- Closes the bottom of a valve chamber at 11 bar (proof 13) and carries the valve's spring. It must come out with a hand tool for service.
- Datum: the body's underside, at height 0, up positive, mm.
- Body: M10x1 thread, 9.5 deep; round its mouth a counterbore 13.6 across and 1.2 deep, holding a 10x1.5 O-ring. The underside is 19 x 20.
- Spring: 6.4 outside, 12.3 long as fitted, upper end at height 11; up to 33 N.
- Valve plunger: its 8 mm head has its underside at height 11 and comes down 3. It must not touch the cap in normal use.
- Air enters the chamber from one side between heights 7 and 12.
- Damp, oily air inside, weather outside. 200,000 a year.

Air on the 13.6 mm counterbore pushes with 160 N at 11 bar, and the spring adds 33. That is little for an M10 thread, so the room for spring and plunger sets the shape.

The cap is turned from C360 brass. An 18.5 mm head covers the counterbore and squeezes the O-ring by 20% when it lands on the body. Two milled flats, 16 mm apart, take a spanner.

The pocket is 6.8 mm across and 9 mm deep, so it guides most of the spring and leaves a 1.2 mm floor. The weakest ring is at the thread relief, 8.6 over 6.8 mm: 193 N / 21.8 mm² = 9 MPa. Tightening loads it more: 3 N·m on the spanner pulls with about 3 / (0.2 x 0.010) = 1500 N, or 69 MPa. C360 yields at about 125 MPa when soft, so the drawing and the service sheet must give 3 N·m as the tightening torque.

The rim ends 7.7 mm above the body's face. That leaves 0.3 mm under the plunger at full stroke, and covers only 0.7 mm of the air inlet.

CAD program (FreeCAD, mm):

```python
"""Valve cap. Z runs up from the cap's outer face, 2.5 mm below the body's underside."""

import FreeCAD as App
import Part
from FreeCAD import Vector

M10_D = 10
RELIEF_W = 1.5
RELIEF_DEPTH = 0.7
BLOCK_BOTTOM = 2.5
CAP_D, CAP_AF, CAP_CHAMFER, CAP_TOP, CAP_POCKET_D, CAP_FLOOR = 18.5, 16, 0.8, 10.2, 6.8, 1.2


def section(points):
    """Half the section of a round piece about Z, from (diameter, z) corners."""
    corners = [Vector(0, d / 2, z) for d, z in points]
    return Part.Face(Part.makePolygon(corners + corners[:1]))


def stud(d, shoulder, end):
    """Corners of a fine thread, from the relief at its shoulder to its chamfered end."""
    way, root = (1 if end > shoulder else -1), d - 2 * RELIEF_DEPTH
    return [
        (root, shoulder),
        (root, shoulder + way * RELIEF_W),
        (d, shoulder + way * RELIEF_W),
        (d, end - way * RELIEF_DEPTH),
        (root, end),
    ]


cap = section([
    (0, 0),
    (CAP_D - 2 * CAP_CHAMFER, 0),
    (CAP_D, CAP_CHAMFER),
    (CAP_D, BLOCK_BOTTOM),
    *stud(M10_D, BLOCK_BOTTOM, CAP_TOP),
    (CAP_POCKET_D, CAP_TOP),
    (CAP_POCKET_D, CAP_FLOOR),
    (0, CAP_FLOOR),
]).revolve(Vector(0, 0, 0), Vector(0, 0, 1), 360)

# two flats for a spanner
cap = cap.common(
    Part.makeBox(2 * CAP_D, CAP_AF, CAP_TOP, Vector(-CAP_D, -CAP_AF / 2, 0))
)

result = cap
Part.show(result)
```
